This panel closes an electronics case's rear and carries its sockets. Positions are x/z from the case's bottom centre, seen from behind.

Fans, 80 square: −126.5/43.25, −22/43.25, countersunk 5 mm screws 71.5 apart; guards' spokes pass through both diagonals to radius 44.
Terminal block 70×28: 66/28.5, M4 78.5 apart; five cables pull 90 N each.
Breaker 45×18: 137.5/23.5, M3 31 apart vertically.
Battery socket 36.5×16: 186/43.5, M4 21 apart at z 29.3; cover M3 46 apart at 187.5/43.5.
Card slot 42×21: 188/68, cover M2 47 apart.
Serial socket: 46/65.85, posts 25 apart. USB 12×11: 93.3/65.1.
Plugs: 18×7 at 110.2/63.1, 7×18 at 154.2/55.3.
Board screws M3: 125.2/65.6, 151.5/39.8, 151.5/72.2.
Terminal box M3: 35/46.5, 103.5/46.5.
Earths: M4 204.5/16, M5 −180/13.
Spare openings: 22×44 at −193.5/43.25 (M2 55 apart), 9×12 at 79/66.3 (M2.5 20 apart).
Case: 438×86.5, of 1.0 sheet; M4 lugs at x −195.5/−76.5/25.5/154.5, z 6.25/80.25, and −212.75/46.25.

Indoors, 40 °C; 4,000 yearly.

Sockets take up most of the right half, and there the five cables can pull with 5 × 90 = 450 N together. The panel is 1.2 mm galvanised steel, punched, folded and powder coated. With this many openings, a die would cost too much for 4,000 a year.

Flanges 8.5 deep along the upper and lower edge stiffen the sheet where the sockets are, from x 34 to 146 and from 163 to 209. They leave out x 154.5, where the threads for the case's lugs would lie right at the fold.

Threads for the lugs, terminal block, battery cover and terminal box are drawn collars. An M4 collar has 2.3 of thread, where plain sheet has 1.2, and the terminal block's two take 225 N each. The M2 and M2.5 threads only hold covers and are cut in the plain sheet.

The fan openings are 77 across, with 5 mm slots on the diagonals for the guards' spokes. Narrow vents, 2.4 wide, lie between the sockets.

CAD program (CadQuery, mm):

```python
"""Module rear panel. The brief's z is y here; the outer face lies on z = 0, and the case's inside is toward -z."""

import math
import cadquery as cq


def grid(xs, ys):
    return tuple((x, y) for x in xs for y in ys)


WIDTH = 438
MODULE_H = 86.5  # IEC 60297 bay of 2U
MODULE_T = 1.0
MODULE_INSET = 6.25
MODULE_TALL = 45
MODULE_LUGS = (-195.5, -76.5, 25.5, 154.5)
PLATE_T = 1.2  # the panel's sheet
LUG_R = 4.75
FLANGE_SPANS = [(34, 146), (163, 209)]  # on the rear panel, between the lugs
FLANGE_DEPTH, FLANGE_PLAY, FLANGE_RELIEF = 8.5, 0.3, 2
CLEAR = {2: 2.4, 2.5: 2.9, 3: 3.4, 4: 4.5, 5: 5.5}  # clearance holes
COLLAR_H = {3: 1.0, 4: 1.1}  # drawn and tapped collars
CLINCH = {3: (4.2, 6.3, 1.5), 4: (5.4, 7.9, 2), 5: (6.4, 8.7, 2)}  # hole, body and height of self-clinching nuts
SUNK = {4: (4.6, 7.5), 5: (5.2, 6.5)}  # hole and head of countersunk screws
FANS = [(-126.5, MODULE_H / 2), (-22, MODULE_H / 2)]
FAN_PITCH = 71.5
FAN_OPENING = 77
GUARD_SLOT, GUARD_SLOT_R = 5, 43.5  # the spokes dive through the panel here
TERMINAL_AT = (66, 28.5)
TERMINAL_SCREWS = 78.5
TERMINAL_FLOOR = (70, 28)
TERMINAL_WINDOW = tuple(size + 0.5 for size in TERMINAL_FLOOR)
BOX_HOLES = [(35, 46.5), (103.5, 46.5)]  # for the installer's terminal box
INPUT_BREAKER_AT = (137.5, 23.5)
INPUT_STRAP_SCREWS = 31
MODULE_COVER_AT = (187.5, 43.5)
MODULE_PORT_AT = (186, MODULE_COVER_AT[1])
SLOT_AT = (188, 68)
SLOT_SCREWS = 47
SLOT_WINDOW = (42, 21)
MODULE_EARTH_AT = (204.5, 16)
TALL_BLANK_AT = (-193.5, MODULE_H / 2)
TALL_BLANK_SCREWS = 55
SMALL_BLANK_AT = (79, 66.3)
SMALL_BLANK_SCREWS = 20
TALL_OPENING, SMALL_OPENING = (22, 44), (9, 12)  # spare, under the blanks
PORT_BOARD_TOP = 59.6
SERIAL_H = 12.5
SERIAL_POSTS = 25
SERIAL_AT = (46, PORT_BOARD_TOP + SERIAL_H / 2)
USB_W = 12
USB_H = 11
USB_AT = (93.3, PORT_BOARD_TOP + USB_H / 2)
HEADER_W = 18
HEADER_H = 7
STOP_PLUG_AT, BYPASS_PLUG_AT = (110.2, PORT_BOARD_TOP + HEADER_H / 2), (154.2, 55.3)
PORT_ANGLE_AT = (125.2, 65.6)
SIGNAL_SCREWS = [(151.5, 39.8), (151.5, 72.2)]
VENT_L, VENT_SHORT, VENT_W = 10, 6.5, 2.4
VENT_FIRST, VENT_PITCH, VENT_LOW = (36, 55.5), (12.1, 3.9), 7.2
COVER_SCREWS = 46
PORT_SCREWS, PORT_SCREW_DROP = 21, 14.2
PORT_W = 36.5
PORT_H = 16
PORT_WINDOW = (PORT_W + 0.5, PORT_H + 1)
POLE_W, NOSE_L = 18, 45
PANEL_STUD_AT = (-180, 13)


def across(pitch, at=(0, 0)):
    return [(at[0] - pitch / 2, at[1]), (at[0] + pitch / 2, at[1])]


def above(pitch, at=(0, 0)):
    return [(at[0], at[1] - pitch / 2), (at[0], at[1] + pitch / 2)]


def shifted(spots, at):
    return [(x + at[0], y + at[1]) for x, y in spots]


def spaced(count, pitch):
    return [(k - (count - 1) / 2) * pitch for k in range(count)]


def folded(start, end, low, high):
    """Sheet folded square along both edges, at an inside radius of its thickness."""
    return (
        cq.Workplane("YZ", origin=(start, 0, 0))
        .polyline([
            (high, -FLANGE_DEPTH), (high, 0), (low, 0), (low, -FLANGE_DEPTH),
            (low + PLATE_T, -FLANGE_DEPTH), (low + PLATE_T, -PLATE_T),
            (high - PLATE_T, -PLATE_T), (high - PLATE_T, -FLANGE_DEPTH),
        ])
        .close()
        .extrude(end - start)
        .edges("|X").edges(">>Z[-2]").fillet(PLATE_T)
        .edges("|X").edges(">Z").fillet(2 * PLATE_T)
    )


def collars(body, spots, size, t):
    """Collars, drawn out of the back of the sheet."""
    return (
        body.pushPoints(spots)
        .circle((size + t) / 2)
        .extrude(-(t + COLLAR_H[size]))
        .pushPoints(spots)
        .hole(size)
    )


def side_lug():
    """The lug at the top of a case half's taller side, measured in that half; the lid is such a half turned over."""
    return WIDTH / 2 - MODULE_INSET, MODULE_TALL - LUG_R


def base_lugs():
    return [(x, MODULE_INSET) for x in MODULE_LUGS]


def lid_lugs():
    x, z = side_lug()
    return [*((u, MODULE_H - MODULE_INSET) for u in MODULE_LUGS), (-x, MODULE_H - z)]


def port_screws(at):
    return across(PORT_SCREWS, (at[0], at[1] - PORT_SCREW_DROP))


FAN_HOLES = grid(spaced(2, FAN_PITCH), spaced(2, FAN_PITCH))
FAN_SCREWS = [spot for at in FANS for spot in shifted(FAN_HOLES, at)]


def end_plate():
    """An end panel, which clears the bends of the rim."""
    return (
        cq.Workplane("XY")
        .moveTo(0, MODULE_H / 2)
        .rect(WIDTH - 4 * MODULE_T, MODULE_H - 4 * MODULE_T)
        .extrude(-PLATE_T)
        .edges("|Z")
        .fillet(1)
    )


def rear_plate():
    """An end panel, stiffened by flanges along its upper and lower edge"""
    low, high, bend = MODULE_T + FLANGE_PLAY, MODULE_H - MODULE_T - FLANGE_PLAY, 2 * PLATE_T
    plate = end_plate()
    for start, end in FLANGE_SPANS:  # with a relief at each end
        plate = (
            plate.pushPoints(grid(((start + end) / 2,), (low, high)))
            .rect(end - start + 2 * FLANGE_RELIEF, 2 * bend)
            .cutBlind(-PLATE_T)
        )
    for start, end in FLANGE_SPANS:
        plate = plate.union(folded(start, end, low, high))
    return plate


def dee(wide, high):
    """The D of a serial socket."""
    lean = high * math.tan(math.radians(10))
    return (
        cq.Workplane("XY")
        .polyline([(lean - wide / 2, -high / 2), (wide / 2 - lean, -high / 2), (wide / 2, high / 2), (-wide / 2, high / 2)])
        .close()
        .extrude(-PLATE_T)
        .edges("|Z")
        .fillet(high * 0.3)
    )


def vents():
    """Middle and length of each slot in the module's rear panel."""
    def slot(column, row, length=VENT_L, keep=-1):
        return (VENT_FIRST[0] + column * VENT_PITCH[0] + keep * (VENT_L - length) / 2, VENT_FIRST[1] - row * VENT_PITCH[1]), length

    full = [*((c, 0) for c in (0, 1, 2, 5, 6)), *((7, r) for r in range(5)), *((8, r) for r in range(4))]
    short = [(8, 4), (9, 0), (9, 1), (9, 2)]
    return [*(slot(*s) for s in full), *(slot(*s, VENT_SHORT) for s in short), ((slot(7, 0)[0][0], VENT_LOW), VENT_L),
            slot(3, 0, 8.5), slot(4, 0, 7.5, 1)]  # these two end under the small blank


panel = rear_plate()
panel = panel.pushPoints(FANS).circle(FAN_OPENING / 2).cutBlind(-PLATE_T)
for angle in (45, -45):
    panel = panel.pushPoints(FANS).slot2D(2 * GUARD_SLOT_R + GUARD_SLOT, GUARD_SLOT, angle).cutBlind(-PLATE_T)
for at, size in ((TERMINAL_AT, TERMINAL_WINDOW), (INPUT_BREAKER_AT, (NOSE_L + 1, POLE_W + 1)),
                 (MODULE_PORT_AT, PORT_WINDOW), (SLOT_AT, SLOT_WINDOW), (USB_AT, (USB_W + 0.6, USB_H + 0.6)),
                 (STOP_PLUG_AT, (HEADER_W + 0.6, HEADER_H + 0.6)), (BYPASS_PLUG_AT, (HEADER_H + 0.6, HEADER_W + 0.6)),
                 (TALL_BLANK_AT, TALL_OPENING), (SMALL_BLANK_AT, SMALL_OPENING)):
    panel = panel.pushPoints([at]).rect(*size).cutBlind(-PLATE_T)
panel = panel.cut(dee(18, 9).translate((*SERIAL_AT, 0)))
for at, length in vents():
    panel = panel.pushPoints([at]).slot2D(length, VENT_W).cutBlind(-PLATE_T)

panel = (
    panel.pushPoints(FAN_SCREWS).cskHole(*SUNK[5], 90)
    .pushPoints([*across(SERIAL_POSTS, SERIAL_AT), PORT_ANGLE_AT, *SIGNAL_SCREWS, *above(INPUT_STRAP_SCREWS, INPUT_BREAKER_AT)])
    .hole(CLEAR[3])
    .pushPoints(port_screws(MODULE_PORT_AT)).hole(CLEAR[4])
    .pushPoints([*across(SLOT_SCREWS, SLOT_AT), *above(TALL_BLANK_SCREWS, TALL_BLANK_AT)]).hole(2)  # tapped M2
    .pushPoints(above(SMALL_BLANK_SCREWS, SMALL_BLANK_AT)).hole(2.5)  # tapped M2.5
)
panel = collars(panel, [*BOX_HOLES, *across(COVER_SCREWS, MODULE_COVER_AT)], 3, PLATE_T)
panel = collars(panel, [*base_lugs(), *lid_lugs(), *across(TERMINAL_SCREWS, TERMINAL_AT)], 4, PLATE_T)
panel = panel.pushPoints([MODULE_EARTH_AT]).hole(CLINCH[4][0])
panel = panel.pushPoints([PANEL_STUD_AT]).hole(5)

result = panel
```
